The lid of our hydraulic tank is 2 mm mild steel sheet, 329 x 389 mm, too thin to carry the pump and valves. Design the pad that goes on top of it.

Measure from the lid's centre, x along the short side and y along the long one:
- Pump with motor, 12.5 kg: base 150 x 125 mm centred at (45, 90), four M8 bolts on 125 x 100 mm.
- Valve block, 4.5 kg: base 60 x 100 mm centred at (-45, -125), M8 bolts at y -85 and -165. A 10 mm return pipe passes down through its centre.
- Suction strainer, 30 mm in diameter, at (45, -32), with a 40 mm flange that rests on the pad.
- Filler cap, thread M30 x 1.5, at (-110, 130).

Both bases are 10 mm thick and their bolts 18 mm long. The lid has 32 mm holes at strainer, pipe and filler, and none under the bolts. Its own bolts, with 13 mm hexagon heads, stand at (±147, ±178) and must stay accessible. Sixty a year.

Pump, valves and filler cap need thread, and a 2 mm lid would give an M8 bolt less than two turns. The pad is therefore a 10 mm plate of S235, laser cut, drilled and tapped, then welded to the lid. It also spreads the 17 kg of pump and valves over the thin sheet.

An 18 mm bolt passes 10 mm of base and engages 8 mm of the pad. It ends 2 mm above the lid, which stays closed under all six M8 threads, so no oil splashes straight up them. A film can still creep between lid and pad from the 32 mm holes. The weld must therefore run all round the pad, and the six bolts are set with medium thread locker, which also seals their threads.

The strainer and the return pipe get 32 mm holes in line with those in the lid. The filler cap screws straight into an M30 x 1.5 thread in the plate.

The outline follows what stands on it. It is 205 mm wide under pump and valves, and only the filler's corner reaches out to x -140. All four lid bolts remain outside the edge, free for a spanner.

CAD program (FreeCAD, mm):

```python
"""Tank pad."""

from math import cos, radians, sin

import FreeCAD as App
import Part
from FreeCAD import Vector

PUMP_AT, VALVE_AT, FILLER_AT = (45, 90), (-45, -125), (-110, 130)  # on the lid


def polar(r, angle, about=(0, 0)):
    return about[0] + r * cos(radians(angle)), about[1] + r * sin(radians(angle))


def circle_of(d, count, start=0, about=(0, 0)):
    return [polar(d / 2, start + 360 * k / count, about) for k in range(count)]


def corners(w, h, about=(0, 0)):
    """The corners of a rectangle: a hole pattern."""
    return [(about[0] + i * w / 2, about[1] + j * h / 2) for i, j in ((-1, -1), (1, -1), (1, 1), (-1, 1))]


def plate(points, size):
    low, high = size
    outline = Part.makePolygon([Vector(x, y, low) for x, y in points + points[:1]])
    return Part.Face(outline).extrude(Vector(0, 0, high - low))


def drill(shape, d, size, at):
    low, high = size
    return shape.cut([Part.makeCylinder(d / 2, high - low, Vector(x, y, low)) for x, y in at])


PUMP_HOLES, VALVE_HOLES = corners(125, 100, PUMP_AT), circle_of(80, 2, 90, VALVE_AT)
SUCTION_AT = (PUMP_AT[0], PUMP_AT[1] - 122)

p = plate([(-80, -180), (125, -180), (125, 160), (-140, 160), (-140, 100), (-80, 40)], (0, 10))
p = drill(p, 8, (0, 10), PUMP_HOLES + VALVE_HOLES)
p = drill(p, 30, (0, 10), [FILLER_AT])  # M30 x 1.5
p = drill(p, 32, (0, 10), [SUCTION_AT, VALVE_AT])

result = p
Part.show(result)
```
